A steel post stands on the cast aluminium deck of a welding carriage and carries its torch arm. This piece holds the post upright.

- The post's lower end is 31.94 mm in diameter, with a shoulder of 35 mm above it. It passes through this piece into a hole in the deck.
- The deck is 5.5 mm thick here, with three 6.6 mm holes on a radius of 23.5 mm, 120° apart. M6 × 12 screws come up from below.
- The arm's bracket slides down the post until its sleeve is 28 mm above the deck. A boss beside the sleeve then hangs to 14 mm above the deck. It swings all round the post, 28.4 mm from the post's axis at the nearest.
- Moment from arm and knocks: 30 N m, in any direction.
- The post must stand square without being straightened afterwards.
- Spatter and dust should find no screw heads on top.

The yearly need is 3,000.

Welding a flange to the post would pull it out of square, so I make a separate foot and bond the post into it. Without a weld, I can turn it from free-cutting steel.

The 32 mm bore is 28 mm long, which gives the compound about 2,800 mm² and holds the post upright. The post's shoulder rests on the top. The base is 62 mm across: tipping about its edge, 30 N m puts no more than about 450 N on one M6 screw.

The three threads are tapped from below, 8.5 mm deep, and don't break through, so the top stays closed. The rim is 9 mm high. From there the profile tapers in to 37 mm across at the top, which keeps metal over the threads, clears the bracket's boss by about 1.5 mm and sheds spatter.

The model, in CadQuery:

```python
"""Post foot."""

from math import cos, radians, sin, tan
import cadquery as cq

PITCH = 1  # ISO metric coarse
DRILL_POINT = 140


def polar(radius, angle):
    return radius * cos(radians(angle)), radius * sin(radians(angle))


POST_SPIGOT = 32
POST_FOOT_D, POST_FOOT_HEIGHT = 62, 28
POST_POINTS = [polar(23.5, a) for a in (90, 210, 330)]


def turn(profile):
    """Revolves (radius, z) corners about z."""
    return cq.Workplane("XZ").polyline(profile).close().revolve(360, (0, 0, 0), (0, 1, 0))


def tapped_bore(d, depth, thread, lead):
    r, drill = d / 2, (d - PITCH) / 2
    tip = drill / tan(radians(DRILL_POINT / 2))
    return turn([(0, 0), (r + lead, 0), (r, lead), (r, thread), (drill, thread), (drill, depth), (0, depth + tip)])


inner, outer, edge = POST_SPIGOT / 2, POST_FOOT_D / 2, 0.5
POST_FOOT = [
    (outer - edge, 0), (outer, edge), (outer, 9), (outer - 2, 12), (22, 15.5), (19.5, 19), (18.5, POST_FOOT_HEIGHT),
    (inner + edge, POST_FOOT_HEIGHT), (inner, POST_FOOT_HEIGHT - edge), (inner, edge), (inner + edge, 0),
]

foot = turn(POST_FOOT)
bore = tapped_bore(6, 10.5, 8.5, 0.3)
for x, y in POST_POINTS:
    foot = foot.cut(bore.translate((x, y, 0)))

result = foot
```
